Please design the low front skirt of a 5 t driverless carrier. Datum: centre plane, and the skirt's lower edge as z = 0.

- It closes the nose between two side plates, whose outer faces are 1,340 mm apart and whose front ends stand 110 behind the front face.
- A cover plate lies on its upper edge at z = 126.5 and is welded to it.
- A pressure-sensitive edge 1,140 long and 52 deep needs a flat face. Its rail has M6 threads at z = 22.5, every 200 mm from 500 left to 500 right. Its 11 mm lead outlet is at the same height, 550 to the left.
- An M24 towing eye screws into a boss welded behind, at z = 98 on the centre plane. It reaches 85 ahead of the front face. Towing pulls 3 kN.

Indoor use, occasional knocks. 30 a year.

The safety edge sets the corners. A flat of 1,140 in a width of 1,340 leaves 100 mm at each end, so the corners are rolled to R100 outside. The legs then run 10 mm straight to meet the side plates.

One laser-cut strip of S235, 9.5 mm thick and 126.5 high, does the job with no seam in the face. The tow boss sits 28.5 below the welded upper edge. A 3 kN pull over that lever gives 86 N m; spread over about 100 mm of plate it makes some 57 MPa.

The eye passes a 25 mm hole. Six 6.6 mm holes take the rail's screws from behind, and a 12 mm hole passes the lead's outlet. All lie in the flat part, so they can be made square to the face.

The eye goes in only for towing, and is unscrewed before the carrier drives itself again. Left in, it would stand 33 mm further out than the safety edge, and strike a shin before the edge is touched. A label beside its hole must say to take it out; it goes on after painting, and the model leaves it off.

The model, in CadQuery:

```python
"""Ledge front."""

import cadquery as cq

LIGHT_T = 9.53
CLEAR = {3: 3.4, 4: 4.5, 5: 5.5, 6: 6.6, 8: 9, 10: 11, 12: 13.5, 16: 17.5, 20: 21, 24: 25}
WIDTH = 1340
SKIRT_Z = 50
HALF = WIDTH / 2
LEDGE_X = 6
LEDGE_Z = 186
LEDGE_R = 100
LEDGE_END = 116
TOW_Z = 148
EDGE_H = 45
EDGE_Z = SKIRT_Z + EDGE_H / 2
RAIL_SCREWS = [-500 + 200 * k for k in range(6)]
EDGE_LEAD_Y = -550
EDGE_LEAD_D = 12

bend_x = LEDGE_X + LEDGE_R
bend_y = HALF - LEDGE_R
inner_x = LEDGE_X + LIGHT_T
inner_y = HALF - LIGHT_T

front = (
    cq.Workplane("XY")
    .moveTo(LEDGE_END, HALF)
    .lineTo(bend_x, HALF)
    .tangentArcPoint((LEDGE_X, bend_y), relative=False)
    .lineTo(LEDGE_X, -bend_y)
    .tangentArcPoint((bend_x, -HALF), relative=False)
    .lineTo(LEDGE_END, -HALF)
    .lineTo(LEDGE_END, -inner_y)
    .lineTo(bend_x, -inner_y)
    .tangentArcPoint((inner_x, -bend_y), relative=False)
    .lineTo(inner_x, bend_y)
    .tangentArcPoint((bend_x, inner_y), relative=False)
    .lineTo(LEDGE_END, inner_y)
    .close()
    .extrude(LEDGE_Z - LIGHT_T - SKIRT_Z)
)

holes = (
    cq.Workplane("YZ", origin=(LEDGE_X, 0, 0))
    .pushPoints([(0, TOW_Z - SKIRT_Z)])
    .circle(CLEAR[24] / 2)  # the towing eye, which is fitted only for towing
    .pushPoints([(y, EDGE_Z - SKIRT_Z) for y in RAIL_SCREWS])
    .circle(CLEAR[6] / 2)
    .pushPoints([(EDGE_LEAD_Y, EDGE_Z - SKIRT_Z)])
    .circle(EDGE_LEAD_D / 2)  # the safety edge's lead
    .extrude(LIGHT_T)
)

result = front.cut(holes)
```
